The nose and tail of an indoor cart are closed by thin steel skirts, 1.5 mm thick and bent round two corners. Each needs an inward ledge at its top edge, to keep its shape, hold down the cover above and carry two corner lights. From the cart's centre, the skirt's inner face is 473.5 mm out at the end and 323.5 mm at the sides, with corners of 103.5 mm radius; it ends 327 mm from the centre. The cover lies on the ledge and has 3.8 mm holes for M3 at (451, ±101), (451, ±171), (429, ±278) and (342, ±300). The lights, under 100 g a corner, hang below at (461, ±210) and (360, ±311). Loads are knocks and shaking. For service the cover stays on, and the skirt is unscrewed and drawn out endwise from under it. 400 ledges are needed a year.

A flat ring segment is stiff in just the direction in which the thin skirt is weak, so the ledge needs no bends. It is laser-cut from 2 mm DC01, the skirt's steel, and welded inside the top edge.

The outer edge follows the skirt's inner face, including the 103.5 mm corners, and so also sets the skirt's shape during welding. The width is 32 mm. The farthest cover screw sits 23.5 mm in from the skin, and this leaves 8.5 mm from its centre to the free edge.

Eight holes are tapped M3 straight into the sheet. That is four turns of thread, enough to hold a light cover, and it saves loose nuts where no hand can reach. The lights hang from studs welded to the underside, so they need no holes. The piece is symmetrical and serves both nose and tail.

CAD program (CadQuery, mm):

```python
"""End rim. It is welded inside the top edge of the nose or the tail skirt, takes the hood top's screws and carries the lights."""

import cadquery as cq

SKIN = 1.5
GUARD_T = 2
GAP = 0.3
BODY_L, BODY_W, BODY_R = 950, 650, 105
SKIRT_SEAM_X = 327  # the four skirts come off one by one, and butt here
END_RIM_W = 32
END_RIM_SCREWS = [(451, 101), (451, 171), (429, 278), (342, 300)]
SIDES = (-1, 1)  # left and right


def outline(inset=0.0):
    """The body in plan."""
    return (
        cq.Sketch()
        .rect(BODY_L - 2 * inset, BODY_W - 2 * inset)
        .vertices()
        .fillet(BODY_R - inset)
        .reset()
    )


rim = (
    cq.Workplane("XY")
    .placeSketch(outline(SKIN))
    .extrude(GUARD_T)
    .cut(cq.Workplane("XY").placeSketch(outline(SKIN + END_RIM_W)).extrude(GUARD_T))
    .cut(
        cq.Workplane("XY")
        .box(BODY_L, BODY_W, GUARD_T, centered=(False, True, False))
        .translate((SKIRT_SEAM_X + GAP - BODY_L, 0, 0))
    )
    .faces(">Z")
    .workplane(origin=(0, 0, 0))
    .pushPoints([(x, side * y) for x, y in END_RIM_SCREWS for side in SIDES])
    .hole(3)
)

result = rim
```
